Behind each drive motor in a pipe crawler's track module, one piece closes the motor's pocket and carries the idler sprocket of the opposite chain on a 2.55 mm axle spigot, in line with the motor. Taking that axis as datum and x toward the module's near end, two 2.2 mm screws enter the frame at (-13.6, 3.4) and (-15.5, -3.4), mirrored in y on half of the 30 pieces needed a year; the motor's solder tabs stand at x = 3.5 and -3.5, almost level with the frame's face, and their sleeved joints need open room 4 mm wide. The idler turns 1.7 mm above that face between chain runs that leave 13.4 mm of height, is pulled along x with up to 48 N at 2.95 mm above the face, and must shift 0.4 mm each way to set the chain's slack.

With 1.7 mm between frame and idler, this has to be a thin, stiff plate. I cut it by laser from 1.5 mm DC01 sheet, 12.8 mm wide and rounded about the axle.

The pull acts 2.2 mm from the plate's middle, so it bends the plate with 48 x 2.2 = 106 N mm. The weakest section, across the two screw slots, is 8 mm wide net: 106 / 3 = 35 MPa, which is low for steel.

A window lies behind each tab, from 2.2 to 7 mm from the axis. The outer one opens to the rim. The axle's hole is 2.5 mm, a press fit for the spigot, and is drilled and reamed because it sets the idler's running.

Two slots, 2.4 mm wide and 4.9 mm long, take the staggered screws and give the 0.4 mm of shift each way. They lie level with each other, so the same plate fits both hands.

The model, in CadQuery:

```python
"""Idler plate."""

import cadquery as cq

AXLE_HOLE_D = 2.5
WALL_T = 1.5  # thickness of the sheet
PLATE_R, PLATE_REACH, PLATE_CORNER = 6.4, 19, 2
TAB_WINDOW_X, TAB_WINDOW_W, TAB_WINDOW_CORNER = (2.2, 7), 4, 0.8  # behind each motor tab the plate is open: its sleeved joint has 3.3 mm of depth
PLATE_SCREW_X, PLATE_SCREW_Y = (-13.6, -15.5), 3.4  # the two staggered screws in the frame; on the other hand they are mirrored in y
PLATE_SLOT = PLATE_SCREW_X[0] - PLATE_SCREW_X[1] + 0.6  # the plate slides 0.4 each way on its screws to set the chain's slack
PLATE_SLOTS = [(sum(PLATE_SCREW_X) / 2, side * PLATE_SCREW_Y) for side in (1, -1)]
PLATE_HOLE_D = 2.4


def both(x, y):
    """A point and the one opposite."""
    return [(x, y), (-x, -y)]


# room for the motor's tabs; the outer window is open to the rim
windows = (
    cq.Workplane("XY")
    .pushPoints(both(sum(TAB_WINDOW_X) / 2, 0))
    .box(TAB_WINDOW_X[1] - TAB_WINDOW_X[0], TAB_WINDOW_W, WALL_T, centered=(True, True, False))
    .edges("|Z")
    .fillet(TAB_WINDOW_CORNER)
)

plate = (
    cq.Workplane("XY")
    .moveTo(-PLATE_REACH / 2, 0)
    .rect(PLATE_REACH, 2 * PLATE_R)
    .extrude(WALL_T)
    .edges("|Z and <X")
    .fillet(PLATE_CORNER)
    .union(cq.Workplane("XY").circle(PLATE_R).extrude(WALL_T))
    .cut(windows)
    .moveTo(0, 0)
    .circle(AXLE_HOLE_D / 2)
    .cutBlind(WALL_T)
    .moveTo(PLATE_R, 0)
    .rect(TAB_WINDOW_W, TAB_WINDOW_W)
    .cutBlind(WALL_T)
    .pushPoints(PLATE_SLOTS)
    .slot2D(PLATE_SLOT + PLATE_HOLE_D, PLATE_HOLE_D)
    .cutBlind(WALL_T)
)

result = plate
```
